A slotted hand crank on a dividing head is slid across its shaft to change radius, then clamped by one M6 socket screw in the shaft's end; this part spreads the screw's grip onto the crank. The slot is 10 mm wide in a bar 21 mm wide, the shaft's end lies 0.5 mm below the bar's outer face, and the screw's head is 10 mm across. With the crank drawn fully in, a 19 mm handle stands 28 mm from the shaft's axis. The clamped crank must not slide under a 30 N pull along its slot, in oil and coolant, and 400 sets a year call for one each.

The screw's head is as wide as the slot, so on its own it would have almost nothing to bear on. The washer bridges the slot. At 21 mm across it uses the full width of the crank, 5.5 mm on each side, and stays about 8 mm clear of the handle when the crank is drawn in.

The grip needed is small. The crank is held between two faces, so with oily friction of 0.1 a 30 N pull takes 30/(2 x 0.1) = 150 N from the screw. Because the shaft ends 0.5 mm below the crank's face, that force goes into the crank.

I turn the washer from free-cutting steel bar, 3 mm thick, drill it 6.6 mm for the M6 screw and blacken it. A 1 mm chamfer takes the sharp outer edge away from the operator's hand.

CAD program (FreeCAD, mm):

```python
"""Crank washer."""

import FreeCAD as App
import Part
from FreeCAD import Vector

CLEARANCE = {4: 4.5, 5: 5.5, 6: 6.6, 8: 9, 10: 11}

washer = Part.makeCylinder(21 / 2, 3)
top_edges = [e for e in washer.Edges if abs(e.CenterOfMass.z - 3) < 0.01]
washer = washer.makeChamfer(1, top_edges)

bore = Part.makeCylinder(CLEARANCE[6] / 2, 5, Vector(0, 0, -1))
washer = washer.cut(bore)

result = washer
Part.show(result)
```
